- A robot's wrist fork has two spare mounting seats, above and below, where users may later fit air valves. Until then each seat needs a closure.
- Seat: milled flat, 46 mm along the arm and 42 across, with four M3 threads, 7 mm deep, on 36 × 30 mm about its middle.
- No load but knocks. Dust and coolant mist must stay out of the threads.
- Learners take it off with a hex key, and it may go back on many times.
- 60 a year.

Nothing but four threads and a bare milled face need covering, so a flat plate will do. It is 46 × 40 mm with 4 mm corners, and stays within the seat.

The four 3.4 mm holes lie 5 mm from the edges, which leaves 3.3 mm of metal round each.

Two millimetres of S235 does not dish under the screw heads, however often it is refitted. It also suits M3 × 8 button screws, which then reach 6 mm into the 7 mm threads without bottoming. The plate is laser-cut, tumbled to take the sharp edges off, and painted.

The model, in CadQuery:

```python
"""Blanking plate."""

import cadquery as cq

CLEARANCE = {3: 3.4, 4: 4.5, 5: 5.5, 6: 6.6, 8: 9, 10: 11, 12: 14, 16: 18}

HATCH_T = 2
BLANK_SIZE = (46, 40)
BLANK_SCREWS = (36, 30)

result = (
    cq.Workplane("XY")
    .box(*BLANK_SIZE, HATCH_T, centered=(True, True, False))
    .edges("|Z")
    .fillet(4)
    .faces(">Z")
    .workplane(origin=(0, 0, HATCH_T))
    .rarray(*BLANK_SCREWS, 2, 2)
    .hole(CLEARANCE[3])
)
```
